This fixed housing mounts a crank drive on a machine wall and carries its output shaft. Distances run along the axis from the motor's flange face, positive toward the crank.

At 76 it meets the end of a steel ring, 145 js6 outside and free from 57 on, which it must centre without play. Eight M6 bolts (from 22.5°) and two 6 mm dowels (3° and 183°) arrive on a 130 circle. The wall's face is at 124: bore 135 H7, 25 thick, eight M8 screws on 152 from 22.5°, entering from the crank side. Two 30212 bearings, cups 110 outside, have their cups' backs at 122.75 and 127.25. A 100 x 120 x 12 seal ends at 165.5; the crank turns from 168. A 104 carrier turns between 76 and 97.

Peak load is 720 N m, with 3.5 kN across the axis at 206. Grease must drain at the underside (270°). Splashed; 2,000 a year.

The shape is round and thick, and must stay stiff round two bearings, so I have it sand cast in grey iron and turn the seats.

A land 4.5 wide, bored 99, fills the space between the two cups' backs and takes the thrust of both. The cup seats are bored 0.04 under 110 for a press fit. At the rear a collar reaches back over the ring to 58, bored 0.025 under its outside, to 144.975, to centre the ring. With ring and bore each held to ±0.0125, the loosest pair then meets size for size; at 0.02 under it would still have 0.005 of play.

Outside it tapers from 160 at the collar to a neck of 135, which leaves 3.8 mm round the M6 threads and 2.8 mm at the ends of their tap drills. The flange is 12 thick, and each M8 screw passes 720 / 0.076 / 8 = 1.2 kN of the torque by friction. The force across the axis adds 3.5 / 8 = 0.4 kN, which makes 1.6 kN on the worst screw; one of class 8.8 that presses with 16 kN holds 2.4 kN at a friction of 0.15. Their threads go right through, and the countersinks at the back lean 15° outward so that the tool passes the collar. The nose is 133, so only 7 mm of pilot has to fit the wall's bore. A plugged port at 85 drains the grease.

The part in build123d (millimetres):

```python
"""Output housing."""

import math
from build123d import *

FIT = 0.04  # a pilot is this much under its bore
TIGHT = 0.025  # the collar's bore is this much under the ring's outside, so that the loosest pair has no play
PRESS = 0.04  # the seats of the taper cups are this much under them
BREAK = 0.4  # on cut edges that a hand meets
PITCH = {3: 0.5, 4: 0.7, 5: 0.8, 6: 1, 8: 1.25, 10: 1.5}
UNDERSIDE = 270
RING_D = 145
RING_END_Z = 76
RING_PCD = 130
RING_BOLTS = 8
RING_BOLT = 6
RING_BOLT_DEPTH = 12
RING_DOWEL, RING_DOWEL_DEPTH, RING_DOWEL_PLAY = (6, 20), 12, 0.1
GREASE_PLUG, GREASE_THREAD, GREASE_DEPTH = (6, 1, 6), 9, 17  # thread, pitch, length
DRAIN_Z = 85
DRAIN_SEAT_R = 70.5
DRAIN_SEAT_D = 12
LOBES = 59
COLLAR_Z, TAPER_Z, NECK_Z, MOUNT_Z, MOUNT_FACE_Z, MOUNT_PILOT_Z, NOSE_Z = 58, 74, 95, 112, 124, 131, 166
HOUSING_COLLAR_D, TAPER_END_D, HOUSING_NECK_D, MOUNT_D, MOUNT_PILOT_D, NOSE_D = 160, 138, 135, 170, 135, 133
MOUNT_PCD, MOUNT_HOLES, MOUNT_SCREW = 152, 8, 8
REAR_SINK_D, REAR_SINK_LEAN = 11.5, 15  # the countersink that breaks these threads' rear mouths leans outward, to pass the collar
TAPER_BEARING = (60, 110, 23.75)
INNER_CONE_Z, OUTER_CONE_Z, ROOM_D, LAND_D = 99, 151, 115, 99
OUTPUT_SEAL = (100, 120, 12)
CUP_SEAT_D = TAPER_BEARING[1] - PRESS
INNER_CUP_Z, OUTER_CUP_Z = INNER_CONE_Z + TAPER_BEARING[2], OUTER_CONE_Z - TAPER_BEARING[2]
BELOW = (Align.CENTER, Align.CENTER, Align.MAX)
ABOVE = (Align.CENTER, Align.CENTER, Align.MIN)


def polar(radius, angle):
    return radius * math.cos(math.radians(angle)), radius * math.sin(math.radians(angle))


def pattern(diameter, count, start=0):
    return [polar(diameter / 2, start + 360 * k / count) for k in range(count)]


RING_HOLES = pattern(RING_PCD, RING_BOLTS, 180 / RING_BOLTS)
RING_DOWELS = pattern(RING_PCD, 2, 180 / (LOBES + 1))  # each midway between two of the 60 pin seats in the steel ring
MOUNT_THREADS = pattern(MOUNT_PCD, MOUNT_HOLES, 180 / MOUNT_HOLES)


def chamfered(outline):
    """A turned outline with its chamfers worked in."""
    points = []
    for k, (d, z, *size) in enumerate(outline):
        if not size:
            points.append((d, z))
            continue
        for other in (outline[k - 1], outline[(k + 1) % len(outline)]):
            share = size[0] / math.hypot((other[0] - d) / 2, other[1] - z)
            points.append((d + (other[0] - d) * share, z + (other[1] - z) * share))
    return points


def half_section(outline):
    with BuildSketch(Plane.XZ) as section:
        with BuildLine():
            Polyline(*[(d / 2, z) for d, z in chamfered(outline)], close=True)
        make_face()
    return section.sketch


def blind_hole(d, depth):
    """A drilled hole with its point, from z = 0 downward."""
    with BuildPart() as hole:
        revolve(half_section([(0, 0), (d, 0), (d, -depth), (0, -depth - 0.18 * d)]), Axis.Z)
    return hole.part


def drill_depth(screw, depth):
    return depth + 3 * PITCH[screw]


def tapped_hole(screw, depth):
    """A blind metric thread over its tap drill, from z = 0 downward."""
    core, deep = screw - PITCH[screw], drill_depth(screw, depth)
    with BuildPart() as hole:
        revolve(half_section([(0, 0), (screw, 0), (screw, -depth), (core, -depth), (core, -deep), (0, -deep - 0.18 * core)]), Axis.Z)
    return hole.part


def broken_mouth(d):
    """The countersink that breaks a hole's edge, from z = 0 downward."""
    with BuildPart() as mouth:
        Cone(d / 2 - BREAK, d / 2 + BREAK, 2 * BREAK, align=BELOW)
    return mouth.part


def grease_port():
    """The thread for a plug, and the drilled way on from it, from z = 0 downward."""
    d, core = GREASE_PLUG[0], GREASE_PLUG[0] - GREASE_PLUG[1]
    with BuildPart() as port:
        Cylinder(d / 2, GREASE_THREAD, align=BELOW)
        add(blind_hole(core, GREASE_DEPTH))
    return port.part


def facing(z, points, way=1):
    """Places on the face at z, which looks toward way along the axis."""
    return [Pos(x, y, z) * Rot(0 if way > 0 else 180, 0, 0) for x, y in points]


def side(x, z):
    """A plane that faces -x: its x runs along the main axis, its z points outward."""
    return Plane(origin=(-x, 0, z), x_dir=(0, 0, 1), z_dir=(-1, 0, 0))


def radial(radius, angle, z):
    """A place round the main axis whose z points outward."""
    return Rot(0, 0, angle - 180) * side(radius, z).location


OUTPUT_SEAL_Z = NOSE_Z - OUTPUT_SEAL[2] - 0.5
OUTPUT_HOUSING = [(RING_D - TIGHT, COLLAR_Z, 0.5), (HOUSING_COLLAR_D, COLLAR_Z, 0.6), (HOUSING_COLLAR_D, TAPER_Z), (TAPER_END_D, NECK_Z - 1), (HOUSING_NECK_D, NECK_Z + 0.5), (HOUSING_NECK_D, MOUNT_Z),
                  (MOUNT_D, MOUNT_Z, 0.8), (MOUNT_D, MOUNT_FACE_Z, 0.8), (MOUNT_PILOT_D - FIT, MOUNT_FACE_Z), (MOUNT_PILOT_D - FIT, MOUNT_PILOT_Z), (NOSE_D, MOUNT_PILOT_Z + 1), (NOSE_D, NOSE_Z, 1),
                  (OUTPUT_SEAL[1], NOSE_Z, 1), (OUTPUT_SEAL[1], OUTPUT_SEAL_Z), (CUP_SEAT_D, OUTPUT_SEAL_Z, 1), (CUP_SEAT_D, OUTER_CUP_Z), (LAND_D, OUTER_CUP_Z), (LAND_D, INNER_CUP_Z),
                  (CUP_SEAT_D, INNER_CUP_Z), (CUP_SEAT_D, INNER_CONE_Z + 2), (ROOM_D, INNER_CONE_Z), (ROOM_D, RING_END_Z), (RING_D - TIGHT, RING_END_Z)]
DRAIN_PLACE = radial(DRAIN_SEAT_R, UNDERSIDE, DRAIN_Z)
REAR_SINK_TIP = Pos((MOUNT_PCD - MOUNT_SCREW * math.tan(math.radians(2 * REAR_SINK_LEAN))) / 2, 0, MOUNT_Z + MOUNT_SCREW / 2)  # centres the cut on the hole
REAR_SINKS = [Rot(0, 0, 360 * (k + 0.5) / MOUNT_HOLES) * REAR_SINK_TIP * Rot(0, 180 - REAR_SINK_LEAN, 0) * Pos(0, 0, REAR_SINK_D / 2) for k in range(MOUNT_HOLES)]

with BuildPart() as housing:
    revolve(half_section(OUTPUT_HOUSING), Axis.Z)
    with Locations(*facing(RING_END_Z, RING_HOLES, -1)):
        add(tapped_hole(RING_BOLT, RING_BOLT_DEPTH), mode=Mode.SUBTRACT)
    with Locations(*facing(RING_END_Z, RING_DOWELS, -1)):
        add(blind_hole(RING_DOWEL[0] + RING_DOWEL_PLAY, RING_DOWEL_DEPTH), mode=Mode.SUBTRACT)
    with Locations(*facing(MOUNT_FACE_Z, MOUNT_THREADS)):
        Cylinder(MOUNT_SCREW / 2, MOUNT_FACE_Z - MOUNT_Z, align=BELOW, mode=Mode.SUBTRACT)
        add(broken_mouth(MOUNT_SCREW), mode=Mode.SUBTRACT)
    with Locations(*REAR_SINKS):
        Cone(0, REAR_SINK_D / 2, REAR_SINK_D / 2, align=BELOW, mode=Mode.SUBTRACT)
    with Locations(DRAIN_PLACE):
        Cylinder(DRAIN_SEAT_D / 2, DRAIN_SEAT_D, align=ABOVE, mode=Mode.SUBTRACT)
        add(grease_port(), mode=Mode.SUBTRACT)

result = housing.part
```
